- Stops small things rolling off the back of a cabinet's top, and holds the cabinet to the wall.
- Heights count from the top board's upper face, x from the cabinet's middle, mm.
- Top board: 15 thick. Its rear edge butts on this part and has 3.5 mm pilots, 27 deep, at height -7.5, x = ±130 and ±400.
- Side panels: inner faces at x = ±520, standing to +21. 8 mm dowels project 20 from them at heights -29 and -61, 7.5 in front of the cabinet's rear plane.
- Middle upright: notched 15 deep for this part, down to -87, with an 8 mm corner radius.
- Wall plugs for 5 mm screws: x = ±342, height -42. The screws are driven from the front, under the top board.
- A 3 mm back lies flat behind its lower part.
- Pull on the wall screws: about 42 N in all.
- 10,000 a year; white.

One strip can do both jobs if it runs past the top board's rear edge: 21 mm above it, level with the sides, and 79 mm below its upper face. That makes 1,040 × 100 × 15 mm. The lower edge stops 8 mm above the foot of the upright's notch, clear of the corner radius.

The outline is a plain rectangle, so it is sawn from MDF, drilled and painted. Four 5.5 mm holes take the screws into the top board. They are countersunk on the rear face, so that the heads lie flush.

The two wall holes are also 5.5 mm, but countersunk on the front. They lie 27 mm below the top board's underside, where a screwdriver reaches them from inside the cabinet. Each end has two 8 mm dowel holes, 20 deep.

CAD program (CadQuery, mm):

```python
"""Rear rim. Closes the tray, and reaches down behind the top to take the wall screws.

The origin is the strip's middle, 29 mm below the top board's upper face; y runs to the rear, z up.
"""

import cadquery as cq

WIDTH = 1070
BOARD = 15
LEG_H = 140
OPENING_H = 400
RIM_UP = 21
RIM_H = 100
WALL_SCREW_X, WALL_SCREW_Z = 342, 943
INNER = WIDTH / 2 - BOARD
FLOOR_Z = LEG_H + BOARD
ROWS = (0, OPENING_H + BOARD)  # this and the next heights count from FLOOR_Z
UPRIGHT_H = ROWS[1] + OPENING_H
SIDE_H = UPRIGHT_H + BOARD + RIM_UP
TOP_Z = UPRIGHT_H + BOARD / 2
RIM_Z = SIDE_H - RIM_H / 2
DOWEL_D = 8
EDGE_DEEP = 20
RIM_DOWELS = (-32, 0)
SCREW_CLEAR = 5.5
SCREW_HEAD = 10
RIM_SCREWS = (-400, -130, 130, 400)

part = (
    cq.Workplane("XY")
    .box(2 * INNER, BOARD, RIM_H)
    .faces(">Y")
    .workplane(origin=(0, 0, 0))
    .pushPoints([(x, TOP_Z - RIM_Z) for x in RIM_SCREWS])
    .cskHole(SCREW_CLEAR, SCREW_HEAD, 90)
)

for end in ("<X", ">X"):
    part = (
        part.faces(end)
        .workplane(origin=(0, 0, 0))
        .pushPoints([(0, z) for z in RIM_DOWELS])
        .hole(DOWEL_D, EDGE_DEEP)
    )

result = (
    part.faces("<Y")
    .workplane(origin=(0, 0, 0))
    .pushPoints([(end * WALL_SCREW_X, WALL_SCREW_Z - FLOOR_Z - RIM_Z) for end in (-1, 1)])
    .cskHole(SCREW_CLEAR, SCREW_HEAD, 90)
)
```
